- Turns a steel pipe from inside while a roll outside presses a groove into it.
- x runs forward from the gear case's joint face.
- Pipe: bore from 35 mm, end at x = 34.5. The outer roll's 8.7 mm rib is centred at x = 54.8 and pushes the wall inward by up to 2.3 mm.
- Load there: 40 kN down on the turning shaft, with 100 N·m. Wanted: 5,000 such grooves.
- Front needle bearing's inner ring: bore 34.925 mm, x = 5 to 30.65, corners broken 1.5 mm.
- Rear ball bearing: bore 30 mm, x = −63.8 to −40; it also holds the shaft endways.
- Gear: bore 30.02 mm, chamfered 2.5 mm at its front end, x = −38.4 to −12.5, with a 6.35 × 19.05 mm key.
- Stop plate: 35 mm hole, x = 31.5 to 34.5.
- Behind: a three-jaw chuck for a 25.4 mm shank, 25 mm long.
- 1,000 a year.

Bending that reverses every turn governs this shaft. In front of the needle bearing, where it is 28.1 mm, the nominal stress is 40,000 N × 19.8 mm / 2,178 mm³ = 364 MPa. I use 42CrMo4 bar, turned, then induction-hardened from the nose to the rear bearing and ground on the seats.

The nose is 30 mm, to enter a 35 mm bore freely. Two knurled bands grip the pipe, and between them a relief 12 mm wide and 24 mm across gives the wall somewhere to go. The knurl is hobbed as 63 slanting teeth; the plain 28.1 mm band behind it lies at their root, so the hob can run out.

A 42 mm collar separates gear and inner ring. Its fillets are R2 behind and R1.5 in front, the most that the ring clears. The keyseat ends 3 mm short of the rear fillet, so the two notches don't add up, and its floor has R0.38 corners. Two circlip grooves hold the bearing. Three flats at the rear suit the chuck's jaws.

The model, in CadQuery:

```python
"""Drive shaft, drawn along z: z here is the brief's x, from the same joint face."""

import cadquery as cq
from math import cos, degrees, radians, sin, tan

NIP = 0.02
GEAR_X1 = -12.5
KEY_W = 6.35
KEY_L = 19.05
KEYSEAT_DEPTH = 3.5
KEYSEAT_R = 0.38
SEAT_X = 31.5
NEEDLE_X = 5
RACE_BORE = 34.925
RACE_SEAT = RACE_BORE + NIP
HUB_X = -69
BALL_BORE = 30
BALL_X0 = -63.8
BALL_X1 = -40
COVER_T = 3.04
GASKET_SEAT, GROOVE_W = 15.9, 8.7
GROOVE_X = SEAT_X + COVER_T + GASKET_SEAT + GROOVE_W / 2
NOSE_D, NOSE_END, NECK_D, NECK_W, NECK_R, STEP_D, STEP_X = 30, 69.5, 24, 12, 1.5, 33, 33
KNURLS, KNURL_MODULE, KNURL_HELIX, KNURL_FLANK, KNURL_LAND = 63, 0.4, 30, 25, 0.25  # a slanting knurl, hobbed as fine teeth
KNURL_X, RUN_OUT_D, RUN_OUT_R = 39.5, 28.1, 2  # the plain band behind the knurl lies at the teeth's root, so that a 20 mm hob runs out
KNURL_PITCH_D, KNURL_DEPTH = KNURLS * KNURL_MODULE / cos(radians(KNURL_HELIX)), 2.25 * KNURL_MODULE
CHUCK_D, CHUCK_END, CHUCK_FLAT, CHUCK_FLAT_X = 25.4, -106, 11, -81
JOURNAL_D, COLLAR_D = BALL_BORE + NIP / 2, 42
JOURNAL_R, RACE_R = 2, 1.5  # ground fillets on both sides of the collar; the front one is the largest that the inner ring clears
KEY_GAP = 3
RING_GROOVE_D = 28.6
RING_GROOVE_W = 1.6
NECK_X0, NECK_X1 = GROOVE_X - NECK_W / 2, GROOVE_X + NECK_W / 2
BANDS = ((KNURL_X, NECK_X0), (NECK_X1, NOSE_END))
CENTRE_D, CENTRE_DEPTH = 6.5, 5.6
KEY_X = GEAR_X1 - JOURNAL_R - KEY_GAP - KEY_L / 2


def polar(r, angle, about=(0, 0)):
    return about[0] + r * cos(radians(angle)), about[1] + r * sin(radians(angle))


def turned(*corners):
    """A solid of revolution about z. A corner is (diameter, z) or (diameter, z, chamfer); a negative chamfer is a radius."""
    outline = cq.Wire.makePolygon([cq.Vector(d / 2, z, 0) for d, z, *_ in corners], close=True)
    section = cq.Sketch().face(outline)
    for d, z, size in (c for c in corners if len(c) == 3):
        section.vertices(cq.selectors.NearestToPointSelector((d / 2, z, 0)))
        if size > 0:
            section.chamfer(size)
        else:
            section.fillet(-size)
        section.reset()
    return cq.Workplane("XZ").placeSketch(section).revolve(360, (0, 0, 0), (0, 1, 0))


def ring_groove(x):
    return (JOURNAL_D, x), (RING_GROOVE_D, x), (RING_GROOVE_D, x + RING_GROOVE_W), (JOURNAL_D, x + RING_GROOVE_W)


def knurl(x0, x1):
    """The slanting teeth that grip the pipe's bore, from x0 to x1."""
    crest, root, helix = NOSE_D / 2, NOSE_D / 2 - KNURL_DEPTH, radians(KNURL_HELIX)
    top, foot = [degrees((KNURL_LAND / 2 + (crest - r) * tan(radians(KNURL_FLANK))) / cos(helix) / r) for r in (crest, root)]
    tooth = ((root, -foot), (crest, -top), (crest, top), (root, foot))
    return (
        cq.Workplane("XY", origin=(0, 0, x0))
        .polyline([polar(r, 360 * k / KNURLS + a) for k in range(KNURLS) for r, a in tooth])
        .close()
        .twistExtrude(x1 - x0, degrees(2 * (x1 - x0) * tan(helix) / KNURL_PITCH_D))
    )


def drive_roll():
    """Two knurled bands, and the relief between them."""
    nose = turned((0, NECK_X0), (NECK_D + 2 * NECK_R, NECK_X0), (NECK_D + 2 * NECK_R, NECK_X1), (0, NECK_X1))
    for x0, x1 in BANDS:
        nose = nose.union(knurl(x0, x1))
    return nose.intersect(
        turned((0, KNURL_X), (RUN_OUT_D, KNURL_X), (NOSE_D + 2, KNURL_X + (NOSE_D + 2 - RUN_OUT_D) / 2), (NOSE_D + 2, NECK_X0, 2),
               (NECK_D, NECK_X0, -NECK_R), (NECK_D, NECK_X1, -NECK_R), (NOSE_D + 2, NECK_X1, 2), (NOSE_D + 2, NOSE_END, 2),
               (CENTRE_D, NOSE_END), (0, NOSE_END - CENTRE_DEPTH))
    )


shaft = turned((0, CHUCK_END), (CHUCK_D, CHUCK_END, 1), (CHUCK_D, HUB_X), (JOURNAL_D, HUB_X, 1),
               *ring_groove(BALL_X0 - RING_GROOVE_W), *ring_groove(BALL_X1), (JOURNAL_D, GEAR_X1, -JOURNAL_R),
               (COLLAR_D, GEAR_X1, 0.5), (COLLAR_D, NEEDLE_X, 0.5), (RACE_SEAT, NEEDLE_X, -RACE_R), (RACE_SEAT, SEAT_X - 0.5),
               (STEP_D, SEAT_X + 0.5), (STEP_D, STEP_X), (RUN_OUT_D, STEP_X, -RUN_OUT_R), (RUN_OUT_D, KNURL_X), (0, KNURL_X))

chuck_flats = (
    cq.Workplane("XY", origin=(0, 0, CHUCK_END))
    .polarArray(CHUCK_FLAT + CHUCK_D / 2, 0, 360, 3)
    .rect(CHUCK_D, CHUCK_D)
    .extrude(CHUCK_FLAT_X - CHUCK_END)
)
shaft = shaft.cut(chuck_flats)

keyseat_floor = (JOURNAL_D / 2 - KEYSEAT_DEPTH, 0, KEY_X)
keyseat = cq.Workplane("YZ", origin=keyseat_floor).slot2D(KEY_L, KEY_W, 90).extrude(KEY_W)
shaft = (
    shaft.cut(keyseat)
    .faces(cq.selectors.NearestToPointSelector(keyseat_floor))
    .edges()
    .fillet(KEYSEAT_R)
)

result = shaft.union(drive_roll())
```
